Each track roller is a pair of wheels on one fixed axle, and this is that axle: 2,400 a year. Zero is the middle of the track frame. A sleeve in the frame, 20 mm bore, reaches to 24 mm each side. Against each end of it sits a wheel with two 20 mm bore bearings and a spacer, their inner rings filling 24 to 61 mm. Those rings, 27 mm across, must be clamped hard against the sleeve. On the inner side there is room for a 6 mm washer and an M12 lock nut 14.4 mm high. On the outer side a sheet guard has its inner face at 83.5 mm and needs an M6 thread on the axis to hold it there.

A stone can put 2.5 kN on one wheel, 43 mm out, with 1.65 kN sideways at a radius of 60. Mud and water.

One bolt-like part does all three jobs. I turn it from 22 mm hexagon bar in C45 and leave the hexagon on as the head, from 61 to 83.5 mm. It clamps the outer bearing's inner ring, takes a spanner, and its end face is the guard's standoff, with an M6 thread 14 mm deep. The hexagon's corners, 25.4 mm across, stay inside the 27 mm ring, so they don't rub a seal.

The seat is ground to 19.98 mm, so bearings slide on by hand. It stops at 60 mm on the nut side, 1 mm short of the bearing, so the nut clamps the rings and not the shoulder. The M12 end reaches 83 mm, just past the lock nut. At the sleeve's end, 2.5 kN x 19 mm plus 1.65 kN x 60 mm is 147 N m, about 187 MPa in the 20 mm section. C45 carries that.

The part in CadQuery (millimetres):

```python
"""Roller axle."""

import math

import cadquery as cq

LEAD_IN = 0.5
TRACK_X = 361
BEARING_BORE = 20
BEARING_W = 12
SEAT_U, BEARING_GAP = 24, 13  # where the wheel's hub begins; the spacer between its bearings
HUB_L = 2 * BEARING_W + BEARING_GAP
STACK_U = SEAT_U + HUB_L
AXLE_D, AXLE_END_U, AXLE_HEX = BEARING_BORE - 0.02, 83, 22
AXLE_SHOULDER_U = STACK_U - 1  # short of the bearings' end, so that the nut clamps them
CENTRE_D, CENTRE_DEEP = 4, 3.5  # centre hole in the M12 end
GUARD_X = 447
GUARD_T = 2.5


def turned(profile):
    """A solid about z from a list of (radius, z)."""
    return cq.Workplane("XZ").polyline(profile).close().revolve(360, (0, 0, 0), (0, 1, 0))


def threaded_end(way):
    """Profile (radius, z) of an axle's M12 end, from the bearing seat to the tip."""
    r, u = AXLE_D / 2, AXLE_SHOULDER_U
    return [(a, way * b) for a, b in ((r, u - LEAD_IN), (r - LEAD_IN, u), (6, u), (6, AXLE_END_U - 1.2), (4.8, AXLE_END_U),
                                      (CENTRE_D / 2, AXLE_END_U), (0, AXLE_END_U - CENTRE_DEEP))]


AXLE_HEAD_U = GUARD_X - GUARD_T - TRACK_X
AXLE_DRILL, AXLE_TAP = 18, 14  # depths of the M6 hole for the guard

head = (  # the head is also the guard's standoff
    cq.Workplane("XY", origin=(0, 0, STACK_U))
    .polygon(6, AXLE_HEX / math.cos(math.radians(30)))
    .extrude(AXLE_HEAD_U - STACK_U)
)

axle = (
    turned([(0, STACK_U), (AXLE_D / 2, STACK_U), *threaded_end(-1)])
    .union(head)
    .faces(">Z").workplane(origin=(0, 0, AXLE_HEAD_U))
    .hole(6, AXLE_TAP)  # M6
    .faces(">Z").workplane(origin=(0, 0, AXLE_HEAD_U))
    .hole(5, AXLE_DRILL)
)

result = axle
```
